For a laboratory robot that drives indoors over 8 mm sills and lift gaps, design the tyre that goes on an aluminium rim 106 mm in diameter and 56 mm wide, with the axle 62.5 mm above the floor. It carries up to 700 N at rest and up to 3 kN when it strikes a sill, passes 15 N m of drive and braking torque, and is also twisted on the spot about an upright axis through its middle; 1,200 are needed a year, for use from -10 to 40 °C.

Twisting on the spot and striking sills both try to work a loose tyre off its rim, so this one is moulded directly onto the rim, which is first blasted, degreased and coated with a bonding agent for natural rubber, and bonds as it cures. The torque then shears the bond by only 283 N over 18,600 mm², about 0.015 MPa. Natural rubber cushions the sill and stays supple at -10 °C.

The axle's height gives 125 mm outside, which leaves 9.5 mm of solid rubber. The tyre is as wide as the rim, with 2.5 mm chamfers at the shoulders.

The tread has twelve repeats of six grooves, 2 mm deep at their middles. Slanted ones open to both shoulders, and short ones join in a zigzag round the middle. The floors are flat, so the depth falls to about 1.5 mm where the short ones meet. Their sides lean 25 degrees, from about 1.6 mm wide at the bottom to 3.4 mm at the surface, because the mould's segments draw straight out while the grooves face round the curve.

The part in FreeCAD (millimetres):

```python
"""Tyre. Z runs along the axle, from the tyre's middle."""

from math import cos, radians, sin, tan

import FreeCAD as App
import Part
from FreeCAD import Vector

TYRE_D, TYRE_W = 125, 56
TREADS, TREAD_W, TREAD_DEPTH, TREAD_SLANT, TREAD_DRAFT, TYRE_SHOULDER = 12, 2.5, 2, 28, 25, 2.5
RIM_D = 106


def polar(radius, angle):
    return radius * cos(radians(angle)), radius * sin(radians(angle))


def rectangle(width, height, z, place):
    points = [Vector(sx * width / 2, sy * height / 2, z) for sx, sy in ((1, -1), (1, 1), (-1, 1), (-1, -1), (1, -1))]
    return Part.makePolygon([place.multVec(point) for point in points])


def tread_grooves():
    """Each groove as a placement tangent to the tread: a zigzag round the middle, and a V that opens to each shoulder in turn."""
    for k in range(TREADS):
        for turn, z, slant, length in ((0.25, 0, 82, 20), (0.75, 0, -82, 20), (-0.16, 18, TREAD_SLANT, 26), (0.16, 18, -TREAD_SLANT, 26), (0.34, -18, -TREAD_SLANT, 26), (0.66, -18, TREAD_SLANT, 26)):
            angle = 360 * (k + turn) / TREADS
            # x along the axle, z outwards, then the slant
            rotation = App.Rotation(Vector(0, 0, 1), angle) * App.Rotation(Vector(1, 0, 1), 180) * App.Rotation(Vector(0, 0, 1), slant)
            yield App.Placement(Vector(*polar(TYRE_D / 2 - TREAD_DEPTH, angle), z), rotation), length


TYRE_PROFILE = [
    (RIM_D / 2, -TYRE_W / 2),
    (TYRE_D / 2 - TYRE_SHOULDER, -TYRE_W / 2),
    (TYRE_D / 2, -TYRE_W / 2 + TYRE_SHOULDER),
    (TYRE_D / 2, TYRE_W / 2 - TYRE_SHOULDER),
    (TYRE_D / 2 - TYRE_SHOULDER, TYRE_W / 2),
    (RIM_D / 2, TYRE_W / 2),
]


def make_tyre():
    flare = 2 * TREAD_DEPTH * tan(radians(TREAD_DRAFT))  # on each width, from the floor to the tread
    grooves = [
        Part.makeLoft([rectangle(length + k * flare, TREAD_W + (k - 0.5) * flare, k * TREAD_DEPTH, place) for k in (0, 2)], True, True)
        for place, length in tread_grooves()
    ]
    section = Part.Face(Part.makePolygon([Vector(r, 0, z) for r, z in TYRE_PROFILE + TYRE_PROFILE[:1]]))
    # the seam runs where it splits none of the blocks inside the Vs
    section.rotate(Vector(0, 0, 0), Vector(0, 0, 1), 0.25 * 360 / TREADS)
    tyre = section.revolve(Vector(0, 0, 0), Vector(0, 0, 1), 360)
    return tyre.cut(grooves)


result = make_tyre()
Part.show(result)
```
